Front case of a field vehicle's gearbox; two a year. Datum: output axis; x left, y up, depth forward from the rear case's joint. Millimetres.

- Bearings from depth 54: 6204 at (0,0), (0,−56); 6203 at (76,0), (−33.6,65.9). Load 3 kN.
- Seals: 25×35×7 at (0,−56), 17×30×7 at both 6203s; the output shaft ends inside, at 68.
- Pressed 16 pin at (61.9,40.6). Sliding 12 rail, seal 12×22×7, at (124,−48).
- Radius-59 gears turn about (0,0) and, behind the joint, (76,0). Smaller ones: radius 30 at (0,−56), 26 at the pin, 19 at (−33.6,65.9). The rail carries a shift fork, its back within radius 16.2.
- Rear case: M8 at (140,71), (140,−83), (−63,70), (−61,−83), (86,−83), (48,82); 6 mm dowels at (140,45), (−55,−62).
- Front, depth 78: three M5, 94 circle about (76,0), from 60°; two M4, 66 circle about (−33.6,65.9), from 30°.
- Sides (y,depth): x −73.2, M8 at (−50,26), (−50,62), (50,44); x 152, M4 at (−72,26), (−24,26), (2,14), (2,50).
- Bottom y −95 (x,depth): M6 at (−35,41), (105,41).

For two cases a year a casting pattern cannot pay, so I mill this one from a 6061-T6 block, from the joint face and from the front.

The gear room is 54 mm deep and follows the gears, with 4 mm round the largest. The metal left between room and flat sides takes the side threads.

The front wall is 24 mm thick: 14 for a 6204, 3 for its shoulder and 7 for a seal. At the output shaft the last 7 mm stay closed, so no seal is needed there. The same 24 mm hold the pressed pin.

All bearing seats are bored from the joint face, which keeps the gear centres true. The two 47 mm seats stand 56 mm apart and leave a 9 mm web. A 3 kN load on 47 × 14 mm is under 5 MPa.

One dowel enters a 6.02 mm hole, the other a slot that points at it, so the case is located without binding. The six long screws have sunk heads.

The part in build123d (millimetres):

```python
"""Gearbox front. x and y are the brief's; z, the station, runs forward and is 74 at the joint face, so z = depth + 74."""

import math
from build123d import *

PLATE = 4.76
EDGE = 0.5  # lead-in on turned edges and seats
TIGHT = 0.03
SLIP = 0.04
PITCH = {3: 0.5, 4: 0.7, 5: 0.8, 6: 1, 8: 1.25, 10: 1.5, 12: 1.75}
CLEAR = {3: 3.4, 4: 4.5, 5: 5.5, 6: 6.6, 8: 9, 10: 11}
BEARINGS = {6005: (25, 47, 12), 6203: (17, 40, 12), 6204: (20, 47, 14), 6205: (25, 52, 15), 6304: (20, 52, 15), 6911: (55, 80, 13)}
SEAT = {number: outer - 0.005 for number, (_, outer, _) in BEARINGS.items()}  # K7 housing bores
SEAL = 7
HALF = 200  # half the width over the side plates
INSIDE = HALF - PLATE
BELLY = 60
WHEEL_R = 155
AXLE_Z = WHEEL_R
DRIVE_Y = 122
MODULE = 2
PINION = 19
WHEEL = 57
TRANSFER = 28
DOWEL = 6
DOWEL_HOLE, DOWEL_SLOT, DOWEL_SLOT_DEPTH = DOWEL + 0.02, 8, 12  # a piece slides onto its dowels: the reamed hole, and the slot's length and depth
INPUT = (MODULE * (PINION + WHEEL) / 2, 0)
FORWARD = (0, -MODULE * TRANSFER)
RAIL = (124, -48)
RAIL_D = 12
IDLER_SMALL, IDLER_BIG, IDLER_PIN = 17, 24, 16
BRAKE_PINION = 17
BRAKE_ANGLE = 117
BRAKE_PCD = 66
BRAKE_CLOCK = 30
GEARBOX = (DRIVE_Y - INSIDE, 152, BELLY - AXLE_Z, 83)  # right, left, bottom, top
GEARBOX_CREST, GEARBOX_SINK = [(60, 93), (-48, 93), (GEARBOX[0], 78)], 10  # the top rises over the brake's shaft; depth of the screws' counterbores
SPLIT = 74
FRONT_WALL = 128
GEARBOX_FACE = 152
GEARBOX_SCREWS = [(140, 71), (140, -83), (-63, 70), (-61, -83), (86, -83), (48, 82)]
GEARBOX_DOWELS = [(140, 45), (-55, -62)]
GEARBOX_BOLTS = [(-50, 100), (-50, 136), (50, 118)]  # in the right side: height, station
BELLY_SCREWS = [(-35, 115), (105, 115)]
SHIFTER_SCREWS = [(RAIL[1] + q, 100) for q in (-24, 24)]
RAIL_SENSOR_SCREWS = [(2, g) for g in (88, 124)]
CLUTCH_PCD = 94


def polar(r, angle, centre=(0, 0)):
    return centre[0] + r * math.cos(math.radians(angle)), centre[1] + r * math.sin(math.radians(angle))


def circle_of(pcd, count, first=0, centre=(0, 0)):
    return [polar(pcd / 2, first + 360 * k / count, centre) for k in range(count)]


def bearing_to(a, b):
    return math.degrees(math.atan2(b[1] - a[1], b[0] - a[0]))


def crossing(a, ra, b, rb):
    """The point ra from a and rb from b that lies left of the line from a to b."""
    span = math.dist(a, b)
    return polar(ra, bearing_to(a, b) + math.degrees(math.acos((ra**2 + span**2 - rb**2) / (2 * ra * span))), a)


def outline(points, r=0):
    """A polygon with its corners rounded by r, or each by its own third number."""
    area = sum(a[0] * b[1] - b[0] * a[1] for a, b in zip(points, [*points[1:], points[0]]))
    points, corners = list(points)[:: 1 if area > 0 else -1], []
    for a, p, b in zip([points[-1], *points], points, [*points[1:], points[0]]):
        radius, turn = p[2] if len(p) > 2 else r, math.remainder(bearing_to(p, b) - bearing_to(a, p), 360)
        back = radius * math.tan(math.radians(abs(turn)) / 2)
        corners.append((polar(back, bearing_to(p, a), p), polar(1, bearing_to(a, p)), polar(back, bearing_to(p, b), p)))
    edges = []
    for (start, heading, end), following in zip(corners, [*corners[1:], corners[0]]):
        if math.dist(start, end) > 1e-6:
            edges.append(Edge.make_tangent_arc(start, heading, end))
        if math.dist(end, following[0]) > 1e-6:
            edges.append(Edge.make_line(end, following[0]))
    return Face(Wire(edges))


def band(wheels, grow=0, bows=None):
    """The edges of a band round wheels (x, y, radius), counter-clockwise from the first; a span is straight or bowed.

    A wheel of negative radius runs on the band's back.
    """
    leave, arrive, edges = [], [], []
    pairs = list(zip(wheels, [*wheels[1:], wheels[0]], bows or [0] * len(wheels)))
    for a, b, bow in pairs:
        if bow:
            centre = crossing(a[:2], bow - a[2], b[:2], bow - b[2])
            leave.append(bearing_to(centre, a))
            arrive.append(bearing_to(centre, b))
        else:
            leave.append(bearing_to(a, b) - math.degrees(math.acos((a[2] - b[2]) / math.dist(a[:2], b[:2]))))
            arrive.append(leave[-1])
    for k, (a, b, bow) in enumerate(pairs):
        wrap = (leave[k] - arrive[k - 1]) % 360 - 360 * (a[2] < 0)
        edges.append(Edge.make_three_point_arc(*[polar(a[2] + grow, arrive[k - 1] + wrap * f, a) for f in (0, 0.5, 1)]))
        start, end = polar(a[2] + grow, leave[k], a), polar(b[2] + grow, arrive[k], b)
        edges.append(Edge.make_tangent_arc(start, polar(1, leave[k] + 90), end) if bow else Edge.make_line(start, end))
    return edges


def hull(*wheels):
    return Face(Wire(band(wheels)))


def slab(sketch, z0, z1, plane=Plane.XY, mode=Mode.ADD):
    """Extrudes a sketch between two heights over a plane."""
    extrude(plane.offset(z0).location * sketch, amount=z1 - z0, dir=plane.z_dir, mode=mode)


def cut(sketch, z0, z1, plane=Plane.XY):
    slab(sketch, z0, z1, plane, Mode.SUBTRACT)


def face_at(origin, normal, x_dir=None):
    return Plane(origin=origin, z_dir=normal, x_dir=x_dir or ((0, 1, 0) if normal[0] else (1, 0, 0)))


def sink(profile, points, plane):
    """Cuts a round hollow (radius, depth) into the face that the plane lies on, at each point."""
    section = outline([(0, 0), *[(r, -depth) for r, depth in profile], (0, -profile[-1][1])] if profile[-1][0] else [(0, 0), *[(r, -depth) for r, depth in profile]])
    tool = Solid.revolve((Plane.XZ.location * section).face(), 360, Axis.Z)
    add([plane.location * Pos(*p) * tool for p in points], mode=Mode.SUBTRACT)


def holes(d, points, depth, plane):
    sink([(d / 2, 0), (d / 2, depth)], points, plane)


def blind(d, points, depth, plane, pilot, spare):
    """A tapped or reamed hole, with the pilot hole and the drill's point beyond it."""
    tip = pilot / 2 / math.tan(math.radians(59))
    sink([(d / 2, 0), (d / 2, depth), (pilot / 2, depth), (pilot / 2, depth + spare), (0, depth + spare + tip)], points, plane)


def tapped(d, points, depth, plane):
    blind(d, points, depth, plane, round(d - PITCH[d] + 0.01, 1), 2 * PITCH[d])


def seat(rows, points, plane):
    """A stepped bore (diameter, down to) with a lead-in."""
    profile, depth = [(rows[0][0] / 2 + EDGE, 0)], EDGE
    for d, to in rows:
        profile += [(d / 2, depth), (d / 2, to)]
        depth = to
    sink(profile, points, plane)


def top(z):
    return Plane.XY.offset(z)


def under(z):
    """The face that looks down at z; y runs backward on it."""
    return Plane(origin=(0, 0, z), x_dir=(1, 0, 0), z_dir=(0, 0, -1))


def flipped(points):
    return [(x, -y) for x, y in points]


def dowel_seats(dowels, z):
    """In a joint face that looks down: a hole for the first dowel, and for the second a slot that points at the first."""
    hole, slot = dowels
    blind(DOWEL_HOLE, flipped([hole]), 11, under(z), DOWEL - 0.2, 2)
    with BuildSketch(mode=Mode.PRIVATE) as sketch:
        with Locations(slot):
            SlotOverall(DOWEL_SLOT, DOWEL + SLIP, rotation=bearing_to(slot, hole))
    cut(sketch.sketch, z, z + DOWEL_SLOT_DEPTH)


REVERSE = crossing((0, 0), MODULE * (WHEEL + IDLER_SMALL) / 2, INPUT, MODULE * (PINION + IDLER_BIG) / 2)
BRAKE = polar(MODULE * (WHEEL + BRAKE_PINION) / 2, BRAKE_ANGLE)
BRAKE_SCREWS = circle_of(BRAKE_PCD, 2, BRAKE_CLOCK, BRAKE)


def gearbox_outline():
    right, left, bottom, high = GEARBOX
    return outline([(right, bottom), (left, bottom), (left, high), *GEARBOX_CREST], 12)


def gearbox_room():
    waist = crossing((0, 0), 72, BRAKE, 30)
    return hull((0, 0, 63), (*FORWARD, 32), (*RAIL, 17), (*INPUT, 63), (*REVERSE, 30), (*BRAKE, 21.5), (*waist, -8))


wall = GEARBOX_FACE - FRONT_WALL
with BuildPart() as part:
    slab(gearbox_outline(), SPLIT, GEARBOX_FACE)
    cut(gearbox_room(), SPLIT, FRONT_WALL)
    seat([(SEAT[6204], 14), (32, wall - SEAL)], flipped([FORWARD]), under(FRONT_WALL))
    seat([(SEAT[6203], 12), (27, wall - SEAL)], flipped([INPUT, BRAKE]), under(FRONT_WALL))
    seat([(SEAT[6204], 14), (32, 17)], [(0, 0)], under(FRONT_WALL))
    seat([(35, SEAL)], [FORWARD], top(GEARBOX_FACE))
    seat([(30, SEAL)], [INPUT, BRAKE], top(GEARBOX_FACE))
    seat([(22, SEAL), (RAIL_D, wall)], [RAIL], top(GEARBOX_FACE))
    holes(IDLER_PIN - TIGHT, [REVERSE], wall, top(GEARBOX_FACE))
    holes(CLEAR[8], GEARBOX_SCREWS, GEARBOX_FACE - SPLIT, top(GEARBOX_FACE))
    holes(15, GEARBOX_SCREWS, GEARBOX_SINK, top(GEARBOX_FACE))
    dowel_seats(GEARBOX_DOWELS, SPLIT)
    tapped(5, circle_of(CLUTCH_PCD, 3, 60, INPUT), 12, top(GEARBOX_FACE))
    tapped(4, BRAKE_SCREWS, 10, top(GEARBOX_FACE))
    tapped(8, [(q, -g) for q, g in GEARBOX_BOLTS], 14, face_at((GEARBOX[0], 0, 0), (-1, 0, 0)))
    tapped(4, SHIFTER_SCREWS + RAIL_SENSOR_SCREWS, 8, face_at((GEARBOX[1], 0, 0), (1, 0, 0)))
    tapped(6, BELLY_SCREWS, 11, face_at((0, GEARBOX[2], 0), (0, -1, 0)))

result = part.part
```
